Each corner of a wheeled robot stands on a bought swivel caster that is too tall to fit under the base plate, so this part must hold the caster rigidly above it. Taking the plate's top face and the swivel axis as datum, the caster's mounting face lies 30 mm up with an M10 stem pointing upward, its wheel trails the swivel axis by 18 mm and swings through a 96 mm hole in the plate, and the plate has M5 threads at 74 mm to either side of the axis and 13 mm to either side of that line. When a visitor leans on the robot's screen, one caster may press up with 500 N; the robot works indoors, and 160 pieces are needed a year.

The shape follows from the swing: the support has to span the 96 mm hole and leave 30 mm of height under it. A strip bent four times into a hat does that in one piece, with no weld.

I take 4 mm mild steel, 48 mm wide, laser-cut, bent and zinc-plated. The legs stand 104 mm apart inside, so they clear the hole's edge by 4 mm on each side. The feet reach 84 mm from the axis and carry two 5.5 mm holes each.

The top is weakest at the 10.5 mm stem hole. Taken as a simple beam on 108 mm, it sees 500 × 108 / 4 = 13.5 N m from the load itself. With the wheel trailing along the strip, the 18 mm offset adds 500 × 18 / 2 = 4.5 N m on one side of the hole, 18 N m in all. The section there is 37.5 × 4² / 6 = 100 mm³, which gives 180 MPa against a yield of 235. At 3 mm it would be 320 MPa and yield.

The model, in build123d:

```python
"""Caster bridge."""

from build123d import *

PLATE_Z = 32
PLATE_T = 8
PLATE_TOP = PLATE_Z + PLATE_T
CASTER_H = 70
BRIDGE_SPAN, BRIDGE_W, BRIDGE_T, BRIDGE_SCREWS = 108, 48, 4, [(x, y) for x in (-74, 74) for y in (-13, 13)]
METRIC = {3: (0.5, 2.5, 3.4), 4: (0.7, 3.3, 4.5), 5: (0.8, 4.2, 5.5), 6: (1, 5, 6.6), 8: (1.25, 6.8, 9), 10: (1.5, 8.5, 11)}


def mirrored(half):
    """The whole outline of which half is the side at +x."""
    return half + [(-x, y) for x, y in half[::-1]]


def rods(places, d, start, end, mode=Mode.ADD):
    """A cylinder along the z axis of each place, from start to end."""
    add([p * Pos(0, 0, start) * Solid.make_cylinder(d / 2, end - start) for p in places], mode=mode)


def bores(places, d, start, end):
    rods(places, d, start, end, Mode.SUBTRACT)


def at(points, z=0):
    return [Pos(x, y, z) for x, y in points]


def folded(points, t):
    """The section of a sheet whose middle runs through points, bent square at a radius of one thickness."""
    line = Wire.make_polygon(points, close=False)
    line = line.fillet_2d(1.5 * t, [v for v in line.vertices() if (v.X, v.Y) not in (tuple(points[0]), tuple(points[-1]))])
    sides = [[], []]
    for edge in line.order_edges():
        for side, way in zip(sides, (t / 2, -t / 2)):
            p = [edge @ u + Vector((edge % u).Y, -(edge % u).X) * way for u in (0, 0.5, 1)]
            side.append((Edge.make_line(p[0], p[2]) if edge.geom_type == GeomType.LINE else Edge.make_three_point_arc(*p), p))
    ends = [Edge.make_line(sides[0][k][1][k], sides[1][k][1][k]) for k in (0, -1)]
    return Face(Wire([e for side in sides for e, _ in side] + ends))


t, rise, half = BRIDGE_T, CASTER_H - PLATE_TOP, BRIDGE_SPAN / 2
with BuildPart() as part:
    extrude(Plane.XZ * folded(mirrored([(half + 30, t / 2), (half, t / 2), (half, rise + t / 2)]), t), BRIDGE_W / 2, both=True)
    fillet([e for group in (0, -1) for e in part.edges().filter_by(Axis.Z).group_by(Axis.X)[group]], 4)
    bores([Location()], 10.5, rise, rise + t)
    bores(at(BRIDGE_SCREWS), METRIC[5][2], 0, t)

result = part.part
```
